In a melon peeler, a clamp arm reaches from the dry drive space through a splash wall into the wet space. As the arm moves down, the tall passage above it must stay covered.

Heights count from the arm's top face with the clamp fully raised, sideways positions from the fruit's axis.

- Passage: 96 mm wide, its middle at −88 mm; it ends 8 mm up.
- Arm travel: 300 mm down; a 170 mm melon stops it after 230 mm. Keep the passage covered for at least the first 200 mm.
- The machine's roof is 238 mm up.
- A steel angle on the arm offers a 50 mm wide upright face, 7.5 mm behind the wall's back, with two 4.5 mm holes at −125 and −95 mm, 17 mm up.
- The shield moves with the arm, up to 200 mm/s, and may brush the wall without scoring it.
- Juice, rind, hot water; 50 a year.

A flat plate that rides on the arm is enough, with no rails to clean. Acetal slides on stainless without scoring it, takes up little water and stands the hot wash. At this volume it is laser-cut from 4 mm sheet. Standing against the angle, it runs 3.5 mm behind the wall.

The plate is 112 mm wide, so it laps the 96 mm passage by 8 mm on each side. It starts 1 mm above the arm and reaches 232 mm, which leaves 6 mm under the roof. As the passage ends 8 mm up, it stays covered for 224 mm of travel. Beyond that a gap opens at the top, 76 mm at full stroke. The roof allows no taller plate, so I accept that. It isn't only the smallest fruit that opens the gap: a 170 mm melon, clamped after 230 mm, already leaves 6 mm open.

The two screw holes are 5 mm for M4, which gives room to set the plate square, and the corners are rounded to 3 mm.

CAD program (OpenSCAD, mm):

```openscad
/*
Upper clamp shield, drawn flat: x runs sideways from the fruit's axis, y is the height above the floor, with the raised arm's
top face at y = 1762, and z = 0 is the face that stands against the angle.
*/

$fn = 96;

PLATE = 12;
WIDE_4 = 5;  // holes that meet a weldment or lie across a bend
CLAMP_U = -110;
CLAMP_ARM_Z = 1750;
CLAMP_PASSAGE = [-88, 1770];
SHIELD_W = 112;
SHIELD_T = 4;
UPPER_SHIELD_H = 232;
ANGLE_HOLE = 17;
ANGLE_PITCH = 30;
SIDES = [-1, 1];

corner = 3;
gap = 1;
eps = 0.01;

face = CLAMP_ARM_Z + PLATE;
height = UPPER_SHIELD_H;

// A block between pairs of coordinates, its upright corners rounded.
module block(x, y, z, radius) {
    translate([x[0], y[0], z[0]])
        linear_extrude(z[1] - z[0])
            offset(r = radius)
                offset(delta = -radius)
                    square([x[1] - x[0], y[1] - y[0]]);
}

module drill(d, depth) {
    translate([0, 0, -eps])
        cylinder(d = d, h = depth + 2 * eps);
}

difference() {
    block(
        [CLAMP_PASSAGE[0] - SHIELD_W / 2, CLAMP_PASSAGE[0] + SHIELD_W / 2],
        [face + gap, face + height],
        [0, SHIELD_T],
        corner
    );
    for (s = SIDES)
        translate([CLAMP_U + s * ANGLE_PITCH / 2, face + ANGLE_HOLE, 0])
            drill(WIDE_4, SHIELD_T);
}
```
